Third reduction step in a model railway point motor. It takes a fast, light drive from one gear and passes a slower, stronger one to the next. All x positions count from the rear bearing face.

- Bearings: 1.7 mm holes in greased ABS, 1.3 mm deep, in facing walls at x 0 and 8.1.
- Driver: 11 teeth, module 0.3, shift +0.4, centres 7.05 mm, x 2.3 to 4.3. The same gear carries a disc of 11.22 mm diameter at x 4.3 to 5.8.
- Driven: 30 teeth, module 0.4, shift −0.4, centres 8 mm, x 0.3 to 1.8.
- Pressure angle 20°; reductions 36 to 11 in, 3 to 1 out.
- Output tooth load 5 N at stall, reached at the end of every throw; about 58 rpm.
- Indoor use, 40,000 a year, dropped in sideways before the housing closes.

The two centre distances settle the teeth: 36 of module 0.3 on the wheel, 10 of module 0.4 on the pinion. The pinion is shifted by +0.4, against undercut. At stall its teeth see roughly 5 / (1.5 × 0.4 × 0.35) = 24 MPa, which acetal takes.

I mould wheel, pinion, axle and stubs in one piece, so nothing can slip and there is no pin to fit. The wheel is 1.5 mm wide. The pinion is 2 mm long, from level with its mate's rear face up to the wheel.

The driver's disc passes close to this axle: 7.05 − 5.61 leaves 1.44 mm. An axle of 2.4 mm diameter clears it by 0.24 mm. At each end it steps down to a 1.6 mm stub, with 0.1 mm of play in its hole and a chamfered tip. The shoulders leave 0.15 mm of end play at either wall.

CAD program (CadQuery, mm):

```python
"""Third gear, its axis on Z. The rear bearing face, x = 0 in the brief, lies at z = -17.8."""

import math
import cadquery as cq

LEAD_IN = 0.3
PRESSURE_ANGLE = 20
MODULE = 0.3
WHEEL_TEETH = 36
SHIFT = 0.4
SLOW_MODULE = 0.4  # of the pinion and the gear that it drives, which carry 5 N at stall
THIRD_TEETH = 10
THIRD_SHIFT = 0.4
BACKLASH = 0.15  # in modules, taken off the stronger gear of each mesh
PINION_DEPTHS, WHEEL_DEPTHS = (0.9, 1.35), (1.1, 1.25)  # addendum and dedendum in modules; long wheel teeth stay in contact through the sockets' play
ROOT_ROUND = 0.22  # in modules
WHEEL_W = 1.5
WHEEL_STEP = 2
WHEEL_X = [-11.5 - k * WHEEL_STEP for k in range(4)]  # rear faces of the four wheels
PINION_L = 2
AXLE_D = 2.4
STUB_D, STUB_L = 1.6, 1.3
END_PLAY = 0.15  # at either end
BACK_PAD = -17.8
INNER_WALL = (-9.7, -8.4)


def sin(angle):
    return math.sin(math.radians(angle))


def cos(angle):
    return math.cos(math.radians(angle))


def tan(angle):
    return math.tan(math.radians(angle))


def polar(radius, angle):
    return radius * cos(angle), radius * sin(angle)


def rod(diameter, z0, z1):
    """A cylinder along Z between two heights."""
    return cq.Workplane("XY", origin=(0, 0, z0)).circle(diameter / 2).extrude(z1 - z0)


def teeth(z, module, count, shift, backlash=0):
    """Outline at height z of involute teeth with one on -Y."""
    pitch = module * count / 2
    addendum, dedendum = PINION_DEPTHS if shift > 0 else WHEEL_DEPTHS
    base, root, tip = pitch * cos(PRESSURE_ANGLE), pitch + module * (shift - dedendum), pitch + module * (shift + addendum)
    thick = module * (math.pi / 2 + 2 * shift * tan(PRESSURE_ANGLE) - backlash)

    def involute(radius):
        angle = math.acos(min(base / radius, 1))
        return math.tan(angle) - angle

    def half(radius):
        return math.degrees(thick / 2 / pitch + involute(pitch) - involute(radius))

    foot = root + ROOT_ROUND * module
    start, step = max(base, foot), 360 / count
    middle_r = start + 0.45 * (tip - start)
    outline = cq.Workplane("XY", origin=(0, 0, z)).moveTo(*polar(foot, -90 - half(foot)))
    for k in range(count):
        middle = -90 + k * step
        if foot < start:
            outline = outline.lineTo(*polar(start, middle - half(start)))
        outline = (
            outline
            .threePointArc(polar(middle_r, middle - half(middle_r)), polar(tip, middle - half(tip)))
            .lineTo(*polar(tip, middle + half(tip)))
            .threePointArc(polar(middle_r, middle + half(middle_r)), polar(start, middle + half(start)))
        )
        if foot < start:
            outline = outline.lineTo(*polar(foot, middle + half(foot)))
        outline = outline.threePointArc(polar(root, middle + step / 2), polar(foot, middle + step - half(foot)))
    return outline.close()


level = 2

back, front, wheel = BACK_PAD + END_PLAY, INNER_WALL[0] - END_PLAY, WHEEL_X[level]
result = (
    rod(STUB_D, back - STUB_L, front + STUB_L)
    .edges("%CIRCLE")
    .chamfer(LEAD_IN)
    .union(rod(AXLE_D, back, front))
    .union(teeth(wheel, MODULE, WHEEL_TEETH, -SHIFT).extrude(WHEEL_W))
    .union(teeth(wheel - PINION_L, SLOW_MODULE, THIRD_TEETH, THIRD_SHIFT, BACKLASH).extrude(PINION_L))
)
```
